- The body-side half of a toy robot's right forearm. With the outer half it forms elbow and wrist, both posed by hand.
- Datum: elbow axis and the forearm's middle plane, where the halves meet.
- Upper arm: 18 mm wide at the elbow, centred, bore 8.25 mm, rounded to 13 mm radius. A lug on it reaches 15.6 mm, is 20° wide, and must meet a stop after 60° of bend. From 12 mm above the axis the upper arm is 22 mm deep, front to back, and its back must meet a stop when the arm is straight.
- Outer half: an elbow stud with a 2.1 mm pilot starts 0.3 mm beyond the middle plane; a post with a 5.3 mm spigot, 1.2 mm long, stands 28 mm down the arm.
- Hand: a 12 mm neck turns in the end face, 47 mm down; its 16 mm flange leaves 2.3 mm for the wall. A 10.5 × 1 mm O-ring in a groove of the neck rubs in the hole and holds the wrist's pose.
- The elbow must hold forearm and hand, up to 40 g centred 50 mm away.
- Screws: 2.6 × 8 tapping, driven from this side.
- 100,000 a year.

Holding the pose takes 0.04 × 9.8 × 0.05 = 0.02 N m, which friction can give without a separate brake. An 8 mm stud enters the upper arm's bore, and a flat face round its root stands 9 mm from the middle plane, exactly at the upper arm's side. The elbow screw runs down inside the stud to a seat 1.7 mm thick, so tightening it squeezes the upper arm between the two halves.

The half is an ABS shell with 1.8 mm walls, moulded in a two-plate tool and drawn sideways. A slot lets the upper arm swing; its rear edge stops the straight arm, and a rib that starts 13.5 mm from the axis meets the lug at 60°. Half of a 12.25 mm hole in the end wall holds the hand's neck, trapped by its flange. A second screw tube, 28 mm down, takes the outer half's spigot and lines up the seam. Both screw heads are sunk on the side that faces the body.

The model, in CadQuery:

```python
"""Right inner forearm."""

import math
import cadquery as cq

FAR = 120  # past every wall
OUTSIDE = 29  # just past the skin
WALL = 1.8
DRAFT = math.tan(math.radians(1.5))
FINE_DRAFT = math.tan(math.radians(0.6))  # bosses, ribs and bores
PLAY = 0.25  # on the diameter of a moulded journal
LINE_WIDTH, LINE_DEPTH = 1, 0.45  # panel lines
TUBE_D, WELL_D, SHANK_HOLE = 7.8, 5.5, 2.8
SPIGOT, SEAT = 1.2, 1.6
ELBOW_TRAVEL = 60
WRIST_Z = -47


def polar(r, angle, centre=(0, 0)):
    return (centre[0] + r * math.cos(math.radians(angle)), centre[1] + r * math.sin(math.radians(angle)))


def heading(a, b):
    return math.degrees(math.atan2(b[1] - a[1], b[0] - a[0]))


def both(half):
    """A symmetric outline from its half at plus."""
    return [*half, *((-a, b) for a, b in reversed(half))]


def beside(path, by):
    """An open path moved to its right."""
    ways = [heading(a, b) for a, b in zip(path, path[1:])]
    turns = [(a, (b - a + 180) % 360 - 180) for a, b in zip(ways[:1] + ways, ways + ways[-1:])]
    return [polar(by / math.cos(math.radians(t / 2)), a + t / 2 - 90, p) for p, (a, t) in zip(path, turns)]


def strip(path, width):
    return beside(path, width / 2) + beside(path, -width / 2)[::-1]


def grown(outline, by):
    ring = [outline[-1], *outline, outline[0]]
    sense = math.copysign(1, sum(p[0] * q[1] - q[0] * p[1] for p, q in zip(ring, ring[1:-1])))
    return beside(ring, by * sense)[1:-1]


def prism(outline, start, end, draft):
    """The (y, z) outline extruded along x; it grows toward the end by draft."""
    return (
        cq.Workplane("YZ", origin=(start, 0, 0))
        .polyline(outline).close()
        .workplane(offset=end - start)
        .polyline(grown(outline, draft * abs(end - start))).close()
        .loft(ruled=True)
    )


def turned(at, steps):
    """A solid of revolution along x, at (y, z), through each (level, diameter)."""
    points = [(steps[0][0], 0), *((level, d / 2) for level, d in steps), (steps[-1][0], 0)]
    return cq.Workplane("XY", origin=(0, *at)).polyline(points).close().revolve(360, (0, 0), (1, 0))


def post(at, start, end, d, draft=0):
    return turned(at, [(start, d), (end, d + 2 * draft * abs(end - start))])


def evenly(points, measure, count):
    """count + 1 points along a fine run of points, at even steps of the measure."""
    run = [0]
    for step in measure:
        run.append(run[-1] + step)
    out = []
    i = 1
    for k in range(count + 1):
        s = run[-1] * k / count
        while i < len(points) - 1 and run[i] <= s:
            i += 1
        t = (s - run[i - 1]) / (run[i] - run[i - 1])
        out.append(tuple(u + (v - u) * t for u, v in zip(points[i - 1], points[i])))
    return out


def paces(curve, bend):
    """The steps along a plane curve, counted longer where it bends."""
    ways = [math.radians(heading(a, b)) for a, b in zip(curve, curve[1:])]
    return [
        math.hypot(math.dist(a, b), bend * ((w - v + math.pi) % math.tau - math.pi))
        for a, b, v, w in zip(curve, curve[1:], ways[:1] + ways, ways)
    ]


# z, y from, y to, height in x, fullness (2 is an ellipse and 6 nearly square), y of the crown
ROWS = [
    (z, y0, y1, x, n, (y0 + y1) / 2)
    for z, y0, y1, x, n in [
        (WRIST_Z, -15, 15, 17, 3.2),
        (-33, -15, 15, 17, 3.2),
        (-18, -17, 17, 19, 3.4),
        (-3, -17, 19, 20, 3.6),
        (9, -15, 18, 20, 3.6),
        (18, -9, 15, 18, 3.6),
    ]
]
START_R, END_R = 3, 4  # rounding of the flat ends


def row(s):
    rates = [[(v - u) / (b[0] - a[0]) for u, v in zip(a, b)] for a, b in zip(ROWS, ROWS[1:])]
    slopes = [
        rates[0],
        *([2 * p * q / (p + q) if p * q > 0 else 0 for p, q in zip(a, b)] for a, b in zip(rates, rates[1:])),
        rates[-1],
    ]
    k = sum(r[0] <= s for r in ROWS[1:-1])
    h = ROWS[k + 1][0] - ROWS[k][0]
    t = (s - ROWS[k][0]) / h
    return [
        (1 + 2 * t) * (1 - t) ** 2 * a + t * (1 - t) ** 2 * h * p + t * t * (3 - 2 * t) * b + t * t * (t - 1) * h * q
        for a, b, p, q in zip(ROWS[k], ROWS[k + 1], slopes[k], slopes[k + 1])
    ]


def closing(radius, tip, way):
    """The rows of a closed end, from its tip inward."""
    rows = []
    for k in range(60):
        f = math.sin(math.radians(1.5 * k))
        z, y0, y1, x, n, crown = row(tip + way * radius * (1 - math.sqrt(1 - f**2)))
        inset = radius * (1 - f)
        rows.append((z, y0 + inset, y1 - inset, x - inset, n, crown))
    return rows


def stations():
    first, last = ROWS[0][0], ROWS[-1][0]
    a, b = first + START_R, last - END_R
    fine = [
        *closing(START_R, first, 1),
        *(row(a + (b - a) * k / 200) for k in range(201)),
        *closing(END_R, last, -1)[::-1],
    ]
    measure = paces([(r[0], (r[2] - r[1] + 2 * r[3]) / 4) for r in fine], 9)
    return evenly(fine, measure, min(max(round(sum(measure) / 4), 20), 44))


def skin_net():
    """Points on the skin, with their outward normals."""
    first, last = ROWS[0][0], ROWS[-1][0]
    net = []
    for s, y0, y1, high, n, crown in stations():
        curve = []
        for k in range(241):
            c, r = -math.cos(math.pi * k / 240), math.sin(math.pi * k / 240)
            half = crown - y0 if c < 0 else y1 - crown
            size = (abs(c) ** n + abs(r) ** n) ** (-1 / n)
            curve.append((crown + (half - min(DRAFT * high, half / 4) * r * size) * c * size, high * r * size))
        net.append([
            cq.Vector(x, y, s - DRAFT * x * (2 * s - first - last) / (last - first))
            for y, x in evenly(curve, paces(curve, (y1 - y0 + 2 * high) / 14), 24)
        ])
    normals = []
    for i, line in enumerate(net):
        before, after = net[max(i - 1, 0)], net[min(i + 1, len(net) - 1)]
        normals.append([
            (line[min(j + 1, 24)] - line[max(j - 1, 0)]).cross(after[j] - before[j]).normalized()
            for j in range(25)
        ])
    return net, normals


NET, NORMALS = skin_net()


def forearm(wall=0):
    """The smooth outside as a solid, smaller by wall; it runs a little past the parting."""
    down = cq.Vector(-0.2, 0, 0)
    sections = []
    for i, line in enumerate(NET):
        points = [p - n * wall for p, n in zip(line, NORMALS[i])]
        points = [points[0] * 2 - points[1] + down, *points, points[-1] * 2 - points[-2] + down]
        if i in (0, len(NET) - 1):
            origin = points[0]
            normal = (points[13] - origin).cross(points[-1] - origin).normalized()
            points = [p - normal * (p - origin).dot(normal) for p in points]
        sections.append(cq.Wire.assembleEdges([
            cq.Edge.makeSpline(points, parameters=list(range(27))),
            cq.Edge.makeLine(points[-1], points[0]),
        ]))
    return cq.Workplane(obj=cq.Solid.makeLoft(sections))


JOURNAL_D = 8
UPPER_ARM_X = 9
UPPER_ARM_Y = 11
UPPER_ARM_R = 13
LUG_HALF = 10
FOREARM_SCREW = (0, -28)
ELBOW_SLOT = [(-30, -11), (-6, -11), (UPPER_ARM_R + 0.5, 2), (UPPER_ARM_R + 0.5, 8), (UPPER_ARM_Y - 0.09, 13), (UPPER_ARM_Y - 0.09, 30), (-30, 30)]
CUFF = both([(3, -32), (6, -35), (30, -35), (30, -43.5)])
ELBOW_SEAT = 2
ELBOW_BOSS_D = 10.2
WRIST_D = 12


def make_right_inner_forearm():
    # skin with the raised cuff and elbow disc
    cuff = forearm(-1.6).intersect(prism(CUFF, -0.1, OUTSIDE, -FINE_DRAFT))
    disc = forearm(-1.5).intersect(post((0, 0), -0.1, OUTSIDE, 17, -FINE_DRAFT))
    half = forearm().union(cuff).union(disc)

    # trimmed at its parting and shelled
    half = half.cut(cq.Workplane("YZ").rect(2 * FAR, 2 * FAR).extrude(-FAR)).cut(forearm(WALL))

    # screw tube, elbow boss and stop
    bent = 270 + LUG_HALF + ELBOW_TRAVEL
    r0, r1 = UPPER_ARM_R + 0.5, 24
    stop = [polar(r1, bent), polar(r1, bent + 10), polar(r0, bent + 10), polar(r0, bent)]
    inner = (
        post(FOREARM_SCREW, 0, 60, TUBE_D, FINE_DRAFT)
        .union(post((0, 0), UPPER_ARM_X + 0.2, 30, ELBOW_BOSS_D, FINE_DRAFT))
        .union(prism(stop, 0, 30, FINE_DRAFT))
    )
    half = half.union(inner.intersect(forearm(WALL / 2)))

    half = half.cut(prism(ELBOW_SLOT, UPPER_ARM_X + 0.3, -1, FINE_DRAFT))

    # elbow journal, with a lead-in at its tip
    root, tip, lead = UPPER_ARM_X + 0.5, 0.3, 0.4
    end_d = JOURNAL_D - 2 * FINE_DRAFT * (root - tip)
    half = half.union(post((0, 0), UPPER_ARM_X, UPPER_ARM_X + 1, ELBOW_BOSS_D - 0.1))
    half = half.union(turned((0, 0), [(root, JOURNAL_D), (tip + lead, end_d), (tip, end_d - 2 * lead)]))
    half = half.cut(turned((0, 0), [(-1, SHANK_HOLE), (ELBOW_SEAT, SHANK_HOLE), (ELBOW_SEAT, 5.3), (30, 5.3 + 60 * FINE_DRAFT)]))

    # panel lines
    line_floor = forearm(LINE_DEPTH)
    for path in [[(-12.5, -33), (-13.5, -12), (-10, 10)], [(12.5, -33), (14.5, -12), (13, 10)]]:
        line = (
            cq.Workplane("YZ", origin=(UPPER_ARM_X + 1, 0, 0))
            .polyline(strip(path, LINE_WIDTH)).close()
            .extrude(OUTSIDE - UPPER_ARM_X - 1)
        )
        half = half.cut(line.cut(line_floor))

    # wrist hole
    half = half.cut(cq.Workplane("XY", origin=(0, 0, WRIST_Z - 3)).circle((WRIST_D + PLAY) / 2).extrude(7))

    # screw hole
    steps = [
        (-0.1, WELL_D),
        (SPIGOT, WELL_D),
        (SPIGOT, SHANK_HOLE),
        (SPIGOT + SEAT, SHANK_HOLE),
        (SPIGOT + SEAT, WELL_D),
        (FAR, WELL_D + 2 * FINE_DRAFT * FAR),
    ]
    return half.cut(turned(FOREARM_SCREW, steps))


result = make_right_inner_forearm()
```
